- Closes a hollow polypropylene float from below, watertight for the life of the machine.
- The float is 60 mm across and tapers to 59.5 mm at its open end, which has a 53 mm bore.
- The float works a valve: its weight opens it as the liquid falls. The lid should therefore weigh at least 8 g, and low weight is no aim.
- At the lowest point of its swing the float tilts by 14° over the basin's floor. The lid may reach 7 mm below the float's end.
- It stays in dilute hypochlorous acid or peroxide, at room temperature, with under 1 N of buoyancy.
- Yearly need: 1,000.

A tight joint for life points to welding, and a weld needs like on like. The lid is therefore polypropylene, as the float is, and moulded.

It is a disc 60 mm across, 0.2 mm beyond the float's wall all round, so the weld has the wall's full 3.3 mm to run on. The disc is 3.5 mm thick. That is more than the water pressure asks for, but it brings the lid to nearly 10 g, and this weight helps to open the valve. It uses half of the 7 mm allowed below the float.

A ring 2.5 mm high stands on the inner face. Its outside radius is 26.45 mm, 0.05 mm less than the bore's, and it tapers by 3°. It centres the lid by itself while it is welded.

The part in OpenSCAD (millimetres):

```openscad
// Float cap.

$fn = 96;

FLOAT_D = 60;
FLOAT_T = 3.5;

eps = 0.01;

// A round post, d across at z0, that narrows toward z1 by its draft.
module post(d, z0, z1, draft = 0) {
    step = abs(z1 - z0) * tan(draft);
    rotate_extrude()
        polygon([[0, z0], [d / 2, z0], [d / 2 - step, z1], [0, z1]]);
}

// A ring wall from r0 to r1 at z0, that thins upward to z1 by its draft.
// Its root reaches eps below z0, into the body that it stands on.
module collet(r0, r1, z0, z1, draft = 0) {
    step = (z1 - z0) * tan(draft);
    rotate_extrude()
        polygon([
            [r0, z0 - eps], [r1, z0 - eps], [r1, z0],
            [r1 - step, z1], [r0 + step, z1], [r0, z0]
        ]);
}

union() {
    post(FLOAT_D, 0, -FLOAT_T, -1);
    collet(FLOAT_D / 2 - FLOAT_T - 2, FLOAT_D / 2 - FLOAT_T - 0.05, 0, 2.5, 3);
}
```
